- One of two load forks of a driverless pallet truck, 1,150 mm long, for half of 2,000 kg. Datum: heel face, top face, fork's middle.
- Enters a pallet opening 100 mm high; lowered, its top is 85 mm above the floor. From the fork's middle, the pallet's outer block is at least 95 mm away and its middle block at least 132 mm.
- A push rod and a roller arm work inside it. The arm's 20 mm pin sits at 800 mm, 53 mm below the top, in bosses inside both walls.
- A 5 mm spring pin, 66 mm off the middle, locks that pin and is driven out from above.
- With the fork down, two 80 × 70 mm rollers at 888 and 992 mm reach within 5 mm of the top.
- A separate nose, 36 mm high, closes the last 65 mm and narrows from 170 to 123 mm.
- Worst load: 1.8 kNm of bending about 300 mm from the heel, with 35 kN of tension.
- 1,000 a year.

The fork must be a beam and a housing at once, so I bend it from one 6 mm S355 blank into a channel open below: 170 mm wide, 60 mm high, 9 mm inside radius. Its second moment is about 0.52 × 10⁶ mm⁴ with the lower edge 45 mm from the neutral axis. That gives 160 MPa in bending plus 20 MPa in tension, about half of yield.

At the arm's pin the walls dip to 73 mm, which leaves 10 mm of metal under the hole and 12 mm to the floor. Toward the tip they rise to meet the nose, and the roof alone runs on over it with the same taper.

The roof has a 92 × 146 mm window, because the rollers rise into its thickness. There is also a 42 × 80 mm slot above the rod's end and a 7 mm hole for the punch. The pivot holes are reamed in line after welding.

The model, in CadQuery:

```python
"""Fork."""

import math
import cadquery as cq


def tan(angle):
    return math.tan(math.radians(angle))


FORK_TOP = 205
FORK_H = 60
FORK_W = 170
FORK_L = 1150
FORK_T = 6
BEND_R = 9
NOSE_L = 65
NOSE_TAPER = 20
NOSE_H = 36
NOSE_RISE = 150
NOSE_HALF = FORK_W / 2 - NOSE_L * tan(NOSE_TAPER)
ROLLER_WINDOW, ROD_WINDOW, ROD_WINDOW_Y, PUNCH_HOLE = (92, 146), (42, 80), 815, 7
PIVOT_Y = 800
PIVOT_Z = 152
ARM = 140
PIVOT_D = 20
ROLL_PIN_X = 66


def both_sides(*half):
    """A symmetric outline from the corners of its right half."""
    return [*half, *[(-x, y) for x, y in reversed(half)]]


def bar(width, height, r):
    """A bar along the fork, standing on the channel's lower edge, with its top corners rounded."""
    return (
        cq.Workplane(origin=(0, 0, -2 * FORK_H))
        .box(width, end, height, centered=(True, False, False))
        .edges("|Y and >Z")
        .fillet(r)
    )


def window(size, y):
    """A cutter for a rounded window in the roof."""
    return cq.Workplane(origin=(0, y, 0)).rect(*size).extrude(-FORK_T).edges("|Z").fillet(8)


half, flat, end, pivot = FORK_W / 2, FORK_W / 2 - FORK_T - BEND_R, FORK_L - NOSE_L, PIVOT_Z - FORK_TOP

channel = bar(FORK_W, 2 * FORK_H, BEND_R + FORK_T).cut(
    bar(FORK_W - 2 * FORK_T, 2 * FORK_H - FORK_T, BEND_R)
)

# the walls dip round the arm's pivot and rise toward the tip
side = (
    cq.Workplane("YZ")
    .polyline([
        (0, 0), (0, -FORK_H), (PIVOT_Y - 70, -FORK_H), (PIVOT_Y - 22, pivot - 20), (PIVOT_Y + 22, pivot - 20),
        (PIVOT_Y + 70, -FORK_H), (end - NOSE_RISE, -FORK_H), (end, -FORK_T - NOSE_H), (end, 0),
    ])
    .close()
    .extrude(half, both=True)
    .edges("|X and <Z")
    .fillet(25)
    .edges("|X")
    .filter(lambda e: abs(e.Center().z + FORK_H) < 1e-3 and e.Center().y > 1)
    .fillet(40)
)

# past the bends' reliefs the roof follows the nose
nose = (
    cq.Workplane()
    .polyline(both_sides(
        (flat, end), (flat, end + FORK_T), (half - FORK_T * tan(NOSE_TAPER), end + FORK_T), (NOSE_HALF, FORK_L)
    ))
    .close()
    .extrude(-FORK_T)
    .edges("|Z and >Y")
    .fillet(10)
)

pivot_hole = cq.Workplane("YZ", origin=(-half, PIVOT_Y, pivot)).circle(PIVOT_D / 2).extrude(FORK_W)
# for the punch that drives the spring pin out
punch_hole = cq.Workplane(origin=(ROLL_PIN_X, PIVOT_Y, 0)).circle(PUNCH_HOLE / 2).extrude(-FORK_T)

result = (
    channel.intersect(side)
    .union(nose)
    .cut(window(ROLLER_WINDOW, PIVOT_Y + ARM))
    .cut(window(ROD_WINDOW, ROD_WINDOW_Y))
    .cut(pivot_hole)
    .cut(punch_hole)
)
```
